Wooden drawers in a sideboard hang on a fixed guide at each side. Design that guide: eight per cabinet, 1,600 a year. Any joiner must be able to replace a worn one.

y runs back from the cabinet front. The wall is flat, with pilots for 3 mm screws on one level line at y = 71, 111, 271 and 311. The drawer's side has a channel 19 mm high, whose floor is 12 mm from the wall and whose lips end 2 mm from it. The shut drawer must stop with the back of its front at y = 25. The cabinet's back is at y = 376.

The drawer slides 250 mm with little friction and may rattle no more than 1.5 mm up and down. With someone leaning on it fully open, each guide takes about 560 N down at its front end and 400 N up 94 mm further back.

Wear and bending both fall on the front end, so the runner is maple, which is hard and close-grained. It is waxed and left unpainted, because paint would drag and rub off.

At 18 mm high it has 1 mm of play in the channel. At 11 mm thick it clears the channel's floor by 1 mm and guides the drawer sideways. It starts at y = 25, so its nose is also the drawer's stop, and it is 349 mm long, ending 2 mm before the cabinet's back.

The load acts about 43 mm ahead of the first screw: 560 × 43 = 24,000 N·mm on a section modulus of 594 mm³, or about 42 N/mm² allowing for the countersink. Straight-grained maple carries that.

Four countersunk screws and no glue make it replaceable. The nose has 3 mm rounds above and below, to lead the channel on.

The model, in CadQuery:

```python
"""Runner: x runs back from the brief's y = 191, and z out from the wall."""

import cadquery as cq

SMALL_SCREW = 3
FRONT_T = 25
DEPTH = 382
SHELF_Y = 32
SHELF_D = 342
RUNNER_T = 11
RUNNER_H = 18
NOSE_R = 3
RUNNER_SCREWS = (-120, -80, 80, 120)  # x of the screws, through the runner into the wall's pilots

runner = (
    cq.Workplane("XY", origin=(FRONT_T - DEPTH / 2, 0, 0))
    .box(SHELF_Y + SHELF_D - FRONT_T, RUNNER_H, RUNNER_T, centered=(False, True, False))
    .edges("|Z")
    .edges("<X")
    .fillet(NOSE_R)
    .faces(">Z")
    .workplane(origin=(0, 0, 0))
    .pushPoints([(x, 0) for x in RUNNER_SCREWS])
    .cskHole(SMALL_SCREW + 0.5, 2 * (SMALL_SCREW + 0.1), 90)
)

result = runner
```
